We need one cap that keeps the main pins of a small crane from sliding out. Three of the pins are 30 mm across and the fourth, a pulley axle, is 25 mm. Each has a fixed head at one end. At the other it finishes flush with the outer face of the steel plate that it sits in, and has an M10 thread in its centre. An M10 x 20 hexagon bolt, 16 mm across flats, holds the cap on.

The pins carry their main load crosswise. Along the pin the cap sees only the boom's side push, about 1 kN with the crane standing on a slope. Pins are drawn out on site for service, in rain and dirt, so the cap has to come off with one spanner. 240 a year.

A flat ring is enough: it has to overlap the plate round the pin and give the bolt head a seat.

At 40 mm outside diameter it covers 5 mm of plate all round a 30 mm pin. That is 550 mm² of contact, so 1 kN presses with less than 2 MPa. The same cap covers 7.5 mm round the 25 mm axle, and one part serves all four places.

It is 5 mm thick, which leaves 15 mm of the M10 x 20 bolt in the pin. The bore is 11 mm for an easy fit. With stresses this low S235 does, zinc plated against the wet. It is turned from bar, with a 1.5 mm chamfer on the outer edge so that hands and hoses don't catch on it.

The model, in OpenSCAD:

```openscad
// Pin cap.

$fn = 96;

CLEAR = 11; // M10
RADIUS = 20;
HEIGHT = 5;
CHAMFER = 1.5;

PIN_CAP = [
    [CLEAR / 2, 0],
    [RADIUS, 0],
    [RADIUS, HEIGHT - CHAMFER],
    [RADIUS - CHAMFER, HEIGHT],
    [CLEAR / 2, HEIGHT]
];

rotate_extrude()
    polygon(PIN_CAP);
```
